Two of these brackets, 6,000 a year, hang a 4 kg slide-out panel in a 19-inch rack; its weight acts about 110 mm behind the rack face. Measured from the housing's side at mid-height, the rack's two M6 screws are 13.55 mm out and 15.875 above and below, the panel's outer edge is 22.3 out, and the post begins 6 mm out. The housing's flat side starts 1.5 mm ahead of the post's face and has 4.2 mm holes 13 and 43 behind that face, 3.75 below mid-height. An M4 screw from the drawer lands midway between the M6 screws, pulls forward with 90 N and may reach no further back than the post's face. A sideways lean on the open drawer puts 100 N fore and aft between housing and rack screws. Height is at most 43.65 mm.

An angle does this: one leg on the post, one along the housing. I stamp it from 2 mm DC01 in a progressive die and powder coat it.

At 100 N the side leg, at its first pair of rivet holes, carries 100 × 12.5 Nmm over (43.5 − 2 × 4.2) × 2² / 6 = 23 mm³, which is 53 MPa. The 2 mm also holds a flush clinch nut in a 7.4 mm hole, so the back lies flat on the post. It leaves 4 mm beside the housing for rivet tails.

The side leg runs 54 mm back to take both rivets. The holes 3.75 mm off mid-height are pierced above and below, so one shape turns over to serve left and right. Rack slots are 10 x 7 mm for M6. It is 43.5 mm high, which leaves 0.15 for powder, and the free corners have 3 mm radii.

The model, in OpenSCAD:

```openscad
// Ear. One shape for both sides, so its holes come in pairs; the origin is at mid-height, where the housing's side meets the plane of the ear's front; y runs back, and the post's face is at y = 2.

$fn = 96;

RIVET_HOLE = 4.2;
CLINCH_HOLE = 7.4;  // self-clinching nut M4, flush with both faces, so that the ear lies flat on any rack post
WIDTH = 438;
HEIGHT = 43.5;
MID = HEIGHT / 2;
WALL_X = WIDTH / 2;
RACK_W = 482.6;
RACK_X = 465.1 / 2;
RACK_Z = 31.75 / 2;
RACK_SLOT = [10, 7];  // for M6
EAR_T = 2;
EAR_LEG = 54;
EAR_R = 3;  // the bend has an inside radius of one thickness
EAR_RIVETS = [15, 45];  // y; through ear, housing and outer rail
RAIL_Z = 18;
SIDES = [-1, 1];

EAR_HOLES = [for (y = EAR_RIVETS, s = SIDES) [y, s * (RAIL_Z - MID)]];

reach = RACK_W / 2 - WALL_X;
eps = 0.01;

// Arc about the centre of the bend
function bend(r, from, to, steps = 24) = [
    for (i = [0 : steps])
        let (a = from + (to - from) * i / steps)
        [2 * EAR_T + r * cos(a), 2 * EAR_T + r * sin(a)]
];

// Bent sheet seen from above, a little too long at both ends
module profile() {
    polygon(concat(
        [[reach + eps, 0], [reach + eps, EAR_T]],
        bend(EAR_T, 270, 180),
        [[EAR_T, EAR_LEG + eps], [0, EAR_LEG + eps]],
        bend(2 * EAR_T, 180, 270)
    ));
}

// Outline of one leg of the ear, with its free corners rounded
module outline(length) {
    hull() {
        translate([-eps, -MID]) square([1, HEIGHT]);
        for (s = SIDES)
            translate([length - EAR_R, s * (MID - EAR_R)]) circle(r = EAR_R);
    }
}

module ear() {
    intersection() {
        linear_extrude(HEIGHT + 2 * eps, center = true) profile();
        translate([0, EAR_LEG + 2 * eps, 0])
            rotate([90, 0, 0])
                linear_extrude(EAR_LEG + 3 * eps) outline(reach);
        translate([-eps, 0, 0])
            rotate([90, 0, 90])
                linear_extrude(reach + 3 * eps) outline(EAR_LEG);
    }
}

// Hole through the front, along y
module front_hole(d) {
    translate([0, EAR_T / 2, 0])
        rotate([90, 0, 0])
            cylinder(d = d, h = EAR_T + 2 * eps, center = true);
}

module rack_slots() {
    for (s = SIDES)
        translate([RACK_X - WALL_X, 0, s * RACK_Z])
            hull()
                for (e = SIDES)
                    translate([e * (RACK_SLOT[0] - RACK_SLOT[1]) / 2, 0, 0])
                        front_hole(RACK_SLOT[1]);
}

module clinch_hole() {
    translate([RACK_X - WALL_X, 0, 0]) front_hole(CLINCH_HOLE);
}

module rivet_holes() {
    for (p = EAR_HOLES)
        translate([-eps, p[0], p[1]])
            rotate([0, 90, 0])
                cylinder(d = RIVET_HOLE, h = EAR_T + 2 * eps);
}

difference() {
    ear();
    rack_slots();
    clinch_hole();
    rivet_holes();
}
```
